Two of these stand beside the slide of a bench vise, where a 9 mm floor plate juts out in front of the body. Each braces the floor against the body and guides the slide sideways. Measured from the swivel axis, the floor ends 120 mm in front; the body's front wall meets it at 69 mm and leans forward by 4.4 degrees going up. The slide is 52 mm high, and nothing may rise above it, because work hangs there. With the vise fully open the slide presses down on the floor's front edge with 8.2 kN, shared by the pair. The side guide should start as far forward as possible. 10,000 a year.

The job is a flat bracket with one straight guiding face, so it is laser cut from 6 mm S355 plate and welded to floor and wall. A mandrel in the slide's tunnel sets its inner face during welding.

The sole runs from the wall to 118 mm in front of the axis, 2 mm short of the floor's edge. The rear edge leans with the wall, so the joint closes along its whole height.

Bending is greatest at the wall, and the shape follows it: 50 mm high there, 12 mm at the front. Each cheek carries 4.1 kN about 50 mm out. Taken alone, without the floor's help, it sees 4,100 x 50 / (6 x 50² / 6) = 82 MPa at the wall. The stress peaks further out, where the cheek is lower: 12 mm from the floor's edge it is 20.4 mm high and sees 4,100 x 12 / (6 x 20.4² / 6) = 118 MPa, a third of the steel's 355 MPa yield. The 50 mm height also stays 2 mm below the slide's top. The front upper corner is rounded to 8 mm.

CAD program (OpenSCAD, mm):

```openscad
// Cheek. Lies flat, with its sole along X; the rear edge leans with the front of the body's wall.

$fn = 96;

STOCK = 1.5;
BASE_H = 19;
FOOT_T = 9;
// cheeks brace the shelf and guide the slide sideways
CHEEK_X = -118;
CHEEK_T = 6;
CHEEK_H = [12, 50];
CHEEK_R = 8;
FLOOR = BASE_H + FOOT_T;
WALL_X = [-69, 46];
THROAT = [-76, 118];

lean = (THROAT[0] - WALL_X[0]) / (THROAT[1] - FLOOR + STOCK);
wall = WALL_X[0] + STOCK * lean;
top_x = wall + CHEEK_H[1] * lean;

// rounded corner between the front edge and the sloping top
slope = atan2(CHEEK_H[1] - CHEEK_H[0], top_x - CHEEK_X);
turn = 90 - slope;
corner = [CHEEK_X + CHEEK_R, CHEEK_H[0] - CHEEK_R * tan(turn / 2)];
steps = ceil($fn * turn / 360);

module cheek() {
    linear_extrude(CHEEK_T)
        polygon(concat(
            [[CHEEK_X, 0], [wall, 0], [top_x, CHEEK_H[1]]],
            [for (i = [0:steps])
                let (a = 90 + slope + turn * i / steps)
                corner + CHEEK_R * [cos(a), sin(a)]]
        ));
}

cheek();
```
